- Closes the open side of a card guide and keeps the card pressed against the guide's far face while needles enter it from below.
- Datum: the card's seat and centreline.
- The guide is 66 mm wide and 64 mm high, with side walls at least 5.5 mm wide to fix to. Their faces stand 1 mm off the seated card.
- The card, 6 mm thick, slides in from above and out again, several times a day. It comes through a slot 7 mm wide, centred on the card, in the 6 mm deck that lies on the guide. A narrow rib on its back, 1 mm off the centreline, is the surface to press on.
- Force: a few newtons, low enough for a finger to overcome.
- Splashes of saline. 20 mm free outside the guide.
- 150 pieces a year.

One sheet can be both cover and spring. It is 301 spring stainless, 0.5 mm thick, laser-cut and given a single bend, with four screw holes over the guide's walls.

A tongue 16 mm wide and 28 mm long is freed by a 1.5 mm slit. Its root is at the top, so a card that reaches it meets a slope and not an edge. Seated, it leans in by 1 mm over its length, about 2°, and touches the card 13 mm above the seat, near the needles, where position matters. The 16 mm width covers the off-centre rib.

The tongue is bent further than it sits. The slit runs 2 mm past the bend, so 30 mm flex. The stiffness is at most 3 x 193,000 x 0.167 / 30³ = 3.6 N/mm, as the frame gives too, so each extra millimetre of set adds up to 3.6 N, at up to about 160 MPa in the root. The final set is to be tested with cards. The plate is 58.5 mm high, and a 6.5 mm strip below the slit keeps its frame closed.

The plate reaches up to 63.5 mm above the seat, 0.5 mm under the deck, so that its upper edge can't catch a card. A card can lean back by about 9° in the deck's slot, and by 13° while the bevel on its lower edge, 3 mm high, is still in the slot. If the plate ended just above its upper screws, at 49 mm, its edge would lie 15 mm below the deck. There, at only 5°, the card's lower edge, with its 0.7 mm bevel, is 3.5 + 15 x tan 5° - 0.7 = 4.1 mm behind the slot's middle, and the plate begins at 4 mm. At 63.5 mm even a card at 13°, whose bevel still touches the slot's wall with its upper end, is only 3.5 + 3 x tan 13° - 0.7 = 3.5 mm behind it, and slides down inside the plate.

CAD program (CadQuery, mm):

```python
"""Retaining spring. Shuts the card's guide and presses the card onto the guide's far face.
Drawn lying flat: x = 0 is the centreline, y runs up from the card's seat, and z points outward from the faces of the guide's walls."""

from math import asin, cos, degrees, radians, sin
import cadquery as cq

SIDES = (1, -1)
CLEARANCE = {2: 2.4, 2.5: 2.9, 3: 3.4, 4: 4.5}
CARD_T = 6
HOLDER_W = 66
HOLDER_FACE = 4
LEAF_T, LEAF_Z, LEAF_SCREWS = 0.5, (5, 63.5), [(s * 30, z) for s in SIDES for z in (10, 44)]  # ends just under the deck, so that a leaning card can't land on its edge
TONGUE_W, TONGUE_L, TONGUE_ROOT, TONGUE_SLIT = 16, 28, 41, 1.5
TONGUE_ANGLE = degrees(asin((HOLDER_FACE - CARD_T / 2) / TONGUE_L))


def leaf_blank():
    """The retaining spring's flat frame, with the window in which its tongue stands."""
    y0, y1 = TONGUE_ROOT - TONGUE_L - TONGUE_SLIT, TONGUE_ROOT + 2
    return (
        cq.Workplane("XY")
        .moveTo(0, sum(LEAF_Z) / 2)
        .rect(HOLDER_W, LEAF_Z[1] - LEAF_Z[0])
        .extrude(LEAF_T)
        .edges("|Z")
        .fillet(2)
        .moveTo(0, (y0 + y1) / 2)
        .rect(TONGUE_W + 2 * TONGUE_SLIT, y1 - y0)
        .cutBlind(LEAF_T)
        .pushPoints(LEAF_SCREWS)
        .circle(CLEARANCE[2] / 2)
        .cutBlind(LEAF_T)
    )


tip, dip = TONGUE_ROOT - TONGUE_L * cos(radians(TONGUE_ANGLE)), -TONGUE_L * sin(radians(TONGUE_ANGLE))

# the tongue, bent at its root, with the flat stub that joins it to the frame
tongue = (
    cq.Workplane("YZ")
    .polyline([
        (tip, dip),
        (TONGUE_ROOT, 0),
        (TONGUE_ROOT + 2, 0),
        (TONGUE_ROOT + 2, LEAF_T),
        (TONGUE_ROOT, LEAF_T),
        (tip, dip + LEAF_T),
    ])
    .close()
    .extrude(TONGUE_W / 2, both=True)
)

result = leaf_blank().union(tongue)
```
